- Two of these fair a drone's rotor arm, one from each side. They carry air load only.
- Datum: the motors' vertical axis at arm mid-height; x toward the nose, y sideways from the middle plane.
- The arm's flat side plate has its outer face at y = 28.3.
- The boom ends at x = -305.5; it is 60 wide, 118 high, corner radius 11.
- Motors stand on faces at z = ±74 and widen from 48 to 85 in diameter 7 mm further out.
- A lamp or tube of 35 diameter leaves through the nose along x.
- Twelve 5.7 mm screw heads stand on the plate at x = -297, -195, -133, -109, -38 and 90, z = ±43.
- Free M3 threads for holding it: x = -258 and 45, z = ±43; x = -80, z = ±31.
- Cooling slots, 30 × 7, lie in the plate at x = 2, z = ±31, with screws 24 to each side.
- 480 a year, in sun and drizzle.

With 480 a year and only air load, a thin formed skin is right: 0.8 mm polycarbonate, vacuum-formed, routed and painted. The shape is the same above and below mid-height. Turned over, it fits the other side, so one tool makes all of them.

The shell continues the boom's outline, then swells in a smooth crown round the motor mounts and closes in a round nose. Three degrees of draft release it from the tool. Flat notches 100 mm long, at z = ±76.5, open the crown for the motors.

Six 5 mm holes take shoulder screws, which hold the plastic without squeezing it. The twelve structural screws must clamp metal on metal, so their heads pass through 7 mm holes. Two 66 × 18 mm windows clear the cooling slots and the screws beside them. Each shell has half of a 35.6 mm nose hole.

The screw holes are sized for the sun. Warmed from 20 °C, a shell at 70 °C outgrows an aluminium plate at 60 °C by 0.74 mm over the 303 mm between the outer shoulder screws, whose 4 mm shoulders have 1 mm of play. Over the 387 mm between the outer screw heads it is 0.94 mm, against 1.3 mm. Holes of 4.5 and 6.5 mm would leave only 0.5 and 0.8 mm, and the shell would bind and bow.

CAD program (CadQuery, mm):

```python
"""Arm shell."""

import math
import cadquery as cq

SEAM = 0.08  # a formed skin ends so far short of its parting plane
BOOM_W = 60
BOOM_R = 11
BOOM_SHEET = 0.8
ROTOR_X, ARM_SEAM = 735, -305
SHELL, SHELL_HALF, SHELL_DRAFT = 0.8, 60.5, 3
MOTOR_NOTCH_Z, MOTOR_NOTCH = 76.5, (100, 30, 5.5)
CROWN_X, CROWN_TOP, CROWN_R, CROWN_BLEND, NOSE_R = 5, 86, 182, 40, (46, 64)
NOSE_HOLE = 35.6
SIDE_PLATE = 1
MOUTH_DOUBLER = 0.8
SPIGOT_PLAY = (0.1, 0.2)
CORE_HALF = BOOM_W / 2 - BOOM_SHEET - MOUTH_DOUBLER - SPIGOT_PLAY[0] - SIDE_PLATE
ARM_W = 2 * (CORE_HALF + SIDE_PLATE + SHELL)
SCREW_Z, RAIL_SCREW_XS, BRACKET_SCREW_XS = 43, (-297, -258, -195, -133, -109), (-38, 45, 90)
ESC_SCREW = (-80, 31)
ARM_SCREWS = [(x, u * z) for u in (1, -1) for x, z in [*((x, SCREW_Z) for x in RAIL_SCREW_XS + BRACKET_SCREW_XS), ESC_SCREW]]
SHELL_SCREWS = [(x, z) for x, z in ARM_SCREWS if x in (RAIL_SCREW_XS[1], ESC_SCREW[0], BRACKET_SCREW_XS[1])]
CORE_SCREWS = [at for at in ARM_SCREWS if at not in SHELL_SCREWS]
SHOULDER_HOLE, HEAD_HOLE = 5, 7  # with play for the sun, in which the shell outgrows the side plate
VENT_X = 2
VENT_Z = 31
VENT = (66, 18)
LAMP_X = 112


def sin(angle):
    return math.sin(math.radians(angle))


def cos(angle):
    return math.cos(math.radians(angle))


def tan(angle):
    return math.tan(math.radians(angle))


def both(half):
    return -half, half


def pod_outline(y, edge, nose, start, wall):
    """Side outline of an arm at y: a straight boom, a blend, two crowns and a round nose; edge is how far it lies inside the rim's."""
    draft = min(y, ARM_W / 2 - BOOM_R) * tan(SHELL_DRAFT)
    half, crown_in = SHELL_HALF - draft - edge - wall * (1 - edge / BOOM_R), draft + 1.35 * edge + wall * (1 - edge / BOOM_R)
    crown, nose = CROWN_R - crown_in, nose - crown_in
    middle = cq.Vector(CROWN_X, CROWN_TOP - CROWN_R)
    blend = cq.Vector(CROWN_X - math.sqrt((crown + CROWN_BLEND) ** 2 - (half + CROWN_BLEND - middle.y) ** 2), half + CROWN_BLEND)
    tip = cq.Vector(CROWN_X + math.sqrt((crown - nose) ** 2 - middle.y**2), 0)
    a, b, c = cq.Vector(blend.x, half), middle + (blend - middle).normalized() * crown, middle + (tip - middle).normalized() * crown
    upper = [cq.Vector(start, half), a, blend + (a + b - blend * 2).normalized() * CROWN_BLEND, b, middle + cq.Vector(0, crown), c]
    p = [(q.x, q.y) for q in (*upper, tip + cq.Vector(nose, 0), *(cq.Vector(q.x, -q.y) for q in upper[::-1]))]
    return (
        cq.Workplane("XZ", origin=(0, y, 0))
        .moveTo(*p[0])
        .lineTo(*p[1])
        .threePointArc(p[2], p[3])
        .threePointArc(p[4], p[5])
        .threePointArc(p[6], p[7])
        .threePointArc(p[8], p[9])
        .threePointArc(p[10], p[11])
        .lineTo(*p[12])
        .close()
        .val()
    )


def pod_body(wall=0, start=ARM_SEAM, past=0):
    """The left half of an arm, or with wall the room inside it."""
    shoulder = ARM_W / 2 - BOOM_R
    rows = [(shoulder * k / 5 - past * (1 - k / 5), 0) for k in range(6)]
    rows += [(shoulder + (BOOM_R - wall) * sin(a) / sin(84), BOOM_R * (1 - cos(a))) for a in (17, 34, 51, 68, 84)]
    nose = lambda y: NOSE_R[0] + (NOSE_R[1] - NOSE_R[0]) * (max(y, 0) / (ARM_W / 2 - wall)) ** 2
    return cq.Workplane(obj=cq.Solid.makeLoft([pod_outline(y, edge, nose(y), start, wall) for y, edge in rows]))


def vents(size):
    return cq.Workplane("XZ").pushPoints([(VENT_X, z) for z in both(VENT_Z)]).slot2D(*size).extrude(-BOOM_W)


def motor_notches():
    length, width, radius = MOTOR_NOTCH
    return (
        cq.Workplane("XZ")
        .pushPoints([(CROWN_X, z) for z in both(MOTOR_NOTCH_Z + width / 2)])
        .rect(length, width)
        .extrude(-BOOM_W)
        .edges("|Y")
        .fillet(radius)
    )


parting = cq.Workplane("XY", origin=(0, -1, 0)).box(2 * ROTOR_X, 1 + SEAM, 4 * CROWN_TOP, centered=(True, False, True))
nose_hole = cq.Workplane("YZ", origin=(LAMP_X, 0, 0)).circle(NOSE_HOLE / 2).extrude(60)

shell = (
    pod_body()
    .cut(pod_body(SHELL, ARM_SEAM - 5, 2))
    .cut(parting)
    .cut(nose_hole)
    .cut(vents(VENT))
    .cut(motor_notches())
)
for screws, d in ((SHELL_SCREWS, SHOULDER_HOLE), (CORE_SCREWS, HEAD_HOLE)):
    shell = shell.cut(cq.Workplane("XZ").pushPoints(screws).circle(d / 2).extrude(-BOOM_W))

result = shell
```
